Hydraulic cylinders on a spraying boom are pinned between pairs of lugs. Please design one lug that serves both sides of every pair.

From the surface it stands on, the pin's axis is 130 mm up. The pin is 50 mm in diameter. The cylinder's eye, 59 mm wide and 90 mm across, swings between the two lugs, which stand 60 mm apart. On the outer face, round the bore, lies a 65 mm pin head with a small welded stop beside it, whose corners reach 53 mm from the axis.

One lug takes up to 83 kN, from straight along its height to square across it. The joints are greased but live in grit and water. 60 a year.

The sideways pull governs, because it bends the lug at its foot with the full 130 mm as lever. A foot 120 mm wide and 25 mm thick gives 25 x 120² / 6 = 60,000 mm³, so the stress is 83,000 x 130 / 60,000 = 180 N/mm². S355 takes that with about half its yield in reserve.

The sides run straight up and end in a 60 mm radius about the pin, which also leaves room for the head and its stop. The pin's bearing stress is only 83,000 / (50 x 25) = 66 N/mm².

The blank is cut from plate. Each pair is bored in line, since two separately cut holes would not let a close pin through after welding. The shape is symmetrical, so there is no left or right.

CAD program (OpenSCAD, mm):

```openscad
// Medium lug.

$fn = 192;

pin = 50;
width = 120;
height = 130;  // from the base to the pin
thickness = 25;

eps = 0.01;

module outline() {
    difference() {
        union() {
            translate([-width / 2, 0])
                square([width, height]);
            translate([0, height])
                circle(d = width);
        }
        translate([0, height])
            circle(d = pin);
    }
}

rotate([90, 0, 90])
    linear_extrude(thickness)
        outline();
```
